A toy crane's boom turns between two upright plates on a small deck. Please design that plate; with two a car, we need 40,000 a year.

Heights are from the deck's top, and x from the plate's centre line.
- A 2 mm pivot pin passes through at 74 mm. A spring washer 10 mm across presses on one of the two plates round it with 7.8 N.
- The deck is 2.5 mm thick, with slots 7 x 2.5 mm at x = ±6. A 2.3 x 7 mm tapping screw comes up through the middle of each slot.
- A bracing plate 2.5 mm thick crosses at x = 0, at right angles. It stands on the deck, and is solid for its lower 8 mm and slotted above that to straddle this plate.
- At 24.5 mm, a strap 2 mm wide must hold two 1.5 mm leads against the plate.

Friction at the pivot passes up to 17 N mm into the two plates when a child turns the boom. Dry indoor use.

The loads are small, so handling and the joints decide the shape. The deck's slots call for a 2.5 mm sheet. I use plywood, cut by laser.

The foot is 21 mm wide, enough for two tabs with a central slot between them. That slot is 2.5 mm wide and 8 mm high, with a flared mouth, and drops over the brace. Each tab has a 1.8 mm slit in which the screw cuts its thread. It ends 5 mm above the deck, just past the screw's point. The tabs stop 0.2 mm short of the deck's underside, so the joint pulls tight.

Above the foot the plate narrows to 12 mm. Two 2.5 mm square windows, with 3 mm of wood between them, let the strap pass round that web and not slide. They leave 2 mm at each edge.

The head widens to 16 mm and rises 6 mm above the pivot, so the whole washer lies over wood. The pin hole is 2.4 mm. Corners are rounded.

The part in build123d (millimetres):

```python
"""Mast plate. y = 0 is the edge that stands on the deck."""

from build123d import *

PLY = 2.5  # slots are as wide as the sheet, so this is set to what each batch measures
SCREW_L = 7
PILOT = 1.8  # slits in which the screws cut their thread
SLIT_DEPTH = SCREW_L + 0.5
TAB_H = PLY - 0.2  # short of the deck's far face, so that the screw draws the joint tight
TAB_GRIP = 0.05  # a split tab is snug in its slot, and its screw holds it
TAB_LEAD = 0.4  # on tabs and halving slots
WINDOW, WINDOW_WEB = 2.5, 3  # a pair of windows for each tie
MAST_H = 80
PIVOT_H = 74
FOOT_W, FOOT_H, SHAFT_W, HEAD_W, HEAD_H = 21, 14, 12, 16, 10
MAST_CHAMFER, MAST_BLEND = 1.5, 1.5
MAST_TAB_X, MAST_TAB = 6, 7  # tabs
MAST_TIE_H = 24.5
HALVING_H = 8
PIN_HOLE = 2.4
RISING = (Align.CENTER, Align.MIN)


def about_y(half):
    """A whole outline from its +x half."""
    return half + [(-x, y) for x, y in reversed(half)]


def tab_outline(length, way):
    """A tab with lead-in corners, up (1) or down (-1) from y = 0."""
    half = (length + TAB_GRIP) / 2
    return about_y([(half, 0), (half, way * (TAB_H - TAB_LEAD)), (half - TAB_LEAD, way * TAB_H)])[::way]


def halving_outline(depth, way):
    """A slot for one sheet with a flared mouth, up (1) or down (-1) from y = 0."""
    return about_y([(PLY / 2 + TAB_LEAD, 0), (PLY / 2, way * TAB_LEAD), (PLY / 2, way * depth)])[::way]


def tie_windows():
    return GridLocations(WINDOW + WINDOW_WEB, 0, 2, 1)


c, neck = MAST_CHAMFER, (HEAD_W - SHAFT_W) / 2
outline = about_y([
    (FOOT_W / 2, 0), (FOOT_W / 2, FOOT_H - c), (FOOT_W / 2 - c, FOOT_H), (SHAFT_W / 2 + c, FOOT_H), (SHAFT_W / 2, FOOT_H + c),
    (SHAFT_W / 2, MAST_H - HEAD_H - neck), (HEAD_W / 2, MAST_H - HEAD_H), (HEAD_W / 2, MAST_H - c), (HEAD_W / 2 - c, MAST_H)])
with BuildPart() as plate:
    with BuildSketch() as blank:
        Polygon(*outline, align=None)
        fillet(blank.vertices().filter_by_position(Axis.Y, FOOT_H - c, MAST_H), MAST_BLEND)
        with GridLocations(2 * MAST_TAB_X, 0, 2, 1):
            Polygon(*tab_outline(MAST_TAB, -1), align=None)
            with Locations((0, -PLY)):
                Rectangle(PILOT, SLIT_DEPTH, align=RISING, mode=Mode.SUBTRACT)
        Polygon(*halving_outline(HALVING_H, 1), align=None, mode=Mode.SUBTRACT)
        with Locations((0, MAST_TIE_H)), tie_windows():
            Rectangle(WINDOW, WINDOW, mode=Mode.SUBTRACT)
        with Locations((0, PIVOT_H)):
            Circle(PIN_HOLE / 2, mode=Mode.SUBTRACT)
    extrude(amount=PLY / 2, both=True)

result = plate.part
```
